Under four of a drone's motor pods hangs a spray nozzle on a thin carbon rod. This part joins rod and pod. Datum: the motor's axis, heights from the arm's centre line.

- Pod underside: cooling fins along the arm, 6 mm high at 5.5 mm pitch and open between, their tips at -28 mm. Level with the tips, two M3 threads at 16.5 mm to either side of the axis, across the arm.
- Rod: 16 mm outside, 13 inside, top end at -52 mm. It must hang upright and stay in for good.
- A 6 mm hose comes from the body's side, falling 12 degrees toward the rod. It crosses the axis at -73 mm and runs on down inside the rod, which has an 8.5 mm hole for it.
- Rod, nozzle and hose weigh under 0.1 kg; crop may brush against them.
- Chemicals, vibration, washing.
- 8,000 a year.

The load is small, but the holder must keep the rod straight and guide the hose, so one moulding in glass-filled nylon does both.

The rod is bonded into a socket 30 mm deep. The bore is 16.08 mm at the top and opens to 16.64 mm at the mouth, which guides the rod and leaves room for adhesive. A web 2.5 mm thick above the rod's end stops it at the right height. Over the web the barrel is hollow, so its wall stays near that of the socket. Without a drain this hollow is a cup 21.5 mm deep: wash water and chemicals run in between the pod's fins, and about 4.5 ml stays there. So a 5 mm hole goes through one side of the barrel, across the arm and centred at -47.3 mm. Its lower edge lies 0.3 mm below the top of the web: level with it, the pin that forms the hole would end in a feather edge under the hollow's rounded core. The mould opens across the arm, so the pin stands on one of its halves and needs no slide.

The flange is 45 mm long and 4.5 mm thick at its two screws. Roots between flange, barrel and port are rounded by 1.2 mm or more, since brushing crop bends them.

The port slopes 12 degrees, in line with the hose. A level pin in the mould cores it to about 3.5 mm, and a jig then drills it to 6.5 mm on the slope. The mould needs no slanted slide that way.

The model, in build123d:

```python
"""Rod holder."""

import math
from build123d import *

DRAFT = 1
CLEAR_M3 = 3.4
FIN_TIP = -28
FIN_PITCH = 5.5
HOLDER_SCREW_Y = 3 * FIN_PITCH
ROD_D = 16
ROD_TOP = -52
HOLDER_OD, HOLDER_END, HOLDER_PORT, PORT_SLOPE, HOLDER_ROOT = 21, -82, -73, 12, 1.2
STANDING = (Align.CENTER, Align.CENTER, Align.MIN)
ADD, CUT, KEEP = Mode.ADD, Mode.SUBTRACT, Mode.INTERSECT


def tan(angle):
    return math.tan(math.radians(angle))


def taper(depth):
    """The least draft, on one side, of a moulded wall of this depth."""
    return depth * tan(0.6)


def round_feature(d, start, end, at=Location(), to=None, mode=ADD):
    """A boss or a hole along the z of `at`, d across at its start and `to` across at its end."""
    (low, d0), (high, d1) = sorted([(start, d), (end, to or d)])
    with Locations(at * Pos(0, 0, low)):
        if d0 == d1:
            Cylinder(d0 / 2, high - low, align=STANDING, mode=mode)
        else:
            Cone(d0 / 2, d1 / 2, high - low, align=STANDING, mode=mode)


def turned(profile, at=Location(), mode=ADD):
    """A profile of (radius, z) revolved about the z of `at`."""
    with BuildPart() as feature:
        revolve(Plane.XZ * outline(profile), Axis.Z)
    add(feature.part.moved(at), mode=mode)


def drafted(sketch, start, end, angle=DRAFT, at=Location(), mode=ADD):
    """The sketch extruded from z = start to end, shrinking by the draft angle as it goes."""
    with BuildPart() as feature:
        extrude(sketch, abs(end - start), dir=(0, 0, 1))
    solids = [s.draft([f for f in s.faces() if abs(f.normal_at().Z) < 0.5], Plane.XY, angle) if angle else s for s in feature.solids()]
    solids = solids if end > start else [s.mirror(Plane.XY) for s in solids]
    add([s.moved(at * Pos(0, 0, start)) for s in solids], mode=mode)


def outline(points, radius=0):
    """A sketch through the points, its corners rounded."""
    area = sum(a[0] * b[1] - b[0] * a[1] for a, b in zip(points, points[1:] + points[:1]))
    with BuildSketch() as sketch:
        Polygon(*(points if area > 0 else points[::-1]), align=None)
        if radius:
            fillet(sketch.vertices(), radius)
    return sketch.sketch


HOLDER_SCREW_PLACES = [(0, HOLDER_SCREW_Y), (0, -HOLDER_SCREW_Y)]
HOLDER_FLANGE, PORT_LONG, PORT_D, PORT_END, PILOT_END = 4.5, 19, 6.5, 6, 10.5
PORT_AT = Pos(0, 0, HOLDER_PORT) * Rot(0, -90 + PORT_SLOPE, 0)  # z points toward the body


def holder_bore(mode=ADD):
    turned([(0, ROD_TOP), (ROD_D / 2 + 0.04, ROD_TOP), (ROD_D / 2 + 0.32, HOLDER_END), (0, HOLDER_END)], mode=mode)


def holder_pilot(mode=ADD):
    """A level pin that cores the port before it is drilled."""
    middle = (PORT_AT * Pos(0, 0, (PILOT_END + PORT_LONG) / 2)).position
    round_feature(3.4, PILOT_END, PORT_LONG + 2, Pos(0, 0, middle.Z) * Rot(0, -90, 0), to=3.7, mode=mode)


def holder_pocket(mode=ADD):
    """The hollow in its top, and the holes for its screws."""
    with BuildPart() as hollow:
        round_feature(ROD_D + 0.6, FIN_TIP, ROD_TOP + 2.5, to=ROD_D + 0.08)
        fillet(hollow.faces().sort_by(Axis.Z)[0].edges(), HOLDER_ROOT)
    add(hollow.part, mode=mode)
    with Locations(*HOLDER_SCREW_PLACES):
        round_feature(CLEAR_M3, FIN_TIP, FIN_TIP - HOLDER_FLANGE - 1, mode=mode)


def holder_drain(mode=ADD):
    """A hole through one side empties the hollow; its lower edge lies 0.3 below the top of the web."""
    round_feature(5, ROD_D / 2 - 1, HOLDER_OD / 2 + 1, Pos(0, 0, ROD_TOP + 4.7) * Rot(-90, 0, 0), to=5.2, mode=mode)


def holder_moulding():
    """Hangs under the pod. The feed tube comes in at its side port and goes down the rod."""
    with BuildPart() as holder:
        with BuildSketch(Plane.XY.offset(FIN_TIP)) as flange:
            SlotCenterToCenter(2 * HOLDER_SCREW_Y, 12, rotation=90)
            Circle(HOLDER_OD / 2 + 2)
            fillet([v for v in flange.vertices() if 1 < abs(v.Y) < HOLDER_OD / 2 + 2], 2 * HOLDER_ROOT)
        extrude(amount=-HOLDER_FLANGE - 1)
        under = [(y, FIN_TIP - HOLDER_FLANGE + taper(abs(y) - HOLDER_SCREW_Y)) for y in (-30, 0, 30)]  # drafted to both sides
        drafted(outline(under + [(30, 0), (-30, 0)]), -20, 20, 0, Rot(0, 90, 0) * Rot(0, 0, 90), KEEP)
        round_feature(HOLDER_OD, FIN_TIP, HOLDER_END)
        round_feature(PORT_D + 4, 0, PORT_LONG, PORT_AT)
        split(bisect_by=Plane.XZ, keep=Keep.BOTTOM)
        barrel = holder.faces().filter_by(GeomType.CYLINDER).sort_by(SortBy.AREA)[-1]
        fillet([e for e in barrel.edges() if e.geom_type != GeomType.LINE and e.center().Z > HOLDER_END + 1], HOLDER_ROOT)
        mirror(about=Plane.XZ)
        holder_bore(CUT)
        holder_pilot(CUT)
        holder_pocket(CUT)
        holder_drain(CUT)
    return holder.part


with BuildPart() as holder:
    add(holder_moulding())
    round_feature(PORT_D, PORT_END, PORT_LONG, PORT_AT, mode=CUT)

result = holder.part
```
